When a robot's upper arm swings too far back, a fixed steel pin runs into the end of a groove in the arm. We want something in that groove to soften the blow.

The groove is curved about the joint at 44 mm radius, 13 mm wide and 10 mm deep. It ends in a round seat of 14.5 mm bore, whose centre can be placed up to 40 mm beyond the pin's surface at first contact. The pin is 12 mm across. A flat wall passes 2 mm above the groove and keeps things from falling out, but the piece must stay put by itself during assembly.

One blow brings about 19 J. The pin may be loaded with 5 kN, and the arm may run on by 20°, or 15 mm at the groove. It should survive and spring back. 200 a year.

To take 19 J with a force that rises evenly to 4.3 kN, the buffer must give 2 × 19 / 4300 = 9 mm. That keeps under both limits. Over a length of 35 mm it is a squeeze of 26 %, which hard TPU of 75 Shore D should survive; the force is an estimate to be tested.

TPU hardly changes volume, so it needs room to bulge. The body is 11 × 10 mm. Shortened by 26 %, its section grows from 110 to about 148 mm². The groove and the gap above it offer 13 × 12 = 156 mm².

The body follows the groove's curve. Its front is hollowed to the pin's 6 mm radius, so the blow is spread over the face. The round head is 14.6 mm across and is pressed into the 14.5 mm seat. A 2 mm radius joins head and body.

All of it is one flat outline, so it is milled from 10 mm sheet and needs no mould.

The model, in build123d:

```python
"""J2 back buffer."""

import math
from collections import namedtuple
from build123d import *

Stop = namedtuple("Stop", "radius angle pin length groove depth buffers width")
STOPS = {"J2": Stop(44, 90, 12, 35, 13, 10, (35, 20), 11), "J3": Stop(41, 90, 8, 22, 9, 6, (25, 25), 7), "J5": Stop(28, 15, 6, 12, 6.5, 4, (8, 8), 5)}
BUFFER_HEAD, BUFFER_GRIP, BUFFER_BLEND = 1.5, 0.1, 2  # a buffer's round head is so much wider than the groove, and is pressed into its seat


def ring(count, circle, start=0, about=(0, 0)):
    return [(about[0] + circle / 2 * math.cos(a), about[1] + circle / 2 * math.sin(a)) for a in (math.radians(start + 360 * k / count) for k in range(count))]


def on_circle(radius, *angles):
    return [ring(1, 2 * radius, angle)[0] for angle in angles]


def curved_slot(radius, width, start, end):
    with BuildSketch() as slot:
        SlotArc(Edge.make_circle(radius, start_angle=0, end_angle=end - start), width, rotation=start)
    return slot.sketch


def buffer_arc(radius, pin, length):
    """Degrees from the middle of what strikes a buffer to the middle of the buffer's head."""
    return math.degrees((pin / 2 + length) / radius)


def curved_buffer(radius, pin, width, length, head, thick):
    """About the joint's axis: a hollow face that beds what strikes it, a curved shank and a round head."""
    arc = buffer_arc(radius, pin, length)
    (end,) = on_circle(radius, arc)
    with BuildPart() as block:
        with BuildSketch() as shape:
            add(curved_slot(radius, width, 0, arc))
            with Locations(end):
                add(Rot(0, 0, arc + 90) * Face(Wire.make_circle(head / 2)))
            fillet([v for v in shape.vertices() if math.dist((v.X, v.Y), end) < head / 2 + 0.01 and math.degrees(math.atan2(v.Y, v.X)) < arc], BUFFER_BLEND)
            with Locations((radius, 0)):
                Circle(pin / 2, mode=Mode.SUBTRACT)
            fillet(shape.vertices().sort_by_distance((radius, 0))[:2], width / 15)
        extrude(amount=thick / 2, both=True)
    return block.part


joint = "J2"
end = 0

stop = STOPS[joint]

result = curved_buffer(stop.radius, stop.pin, stop.width, stop.buffers[end], stop.groove + BUFFER_HEAD + BUFFER_GRIP, stop.depth)
```
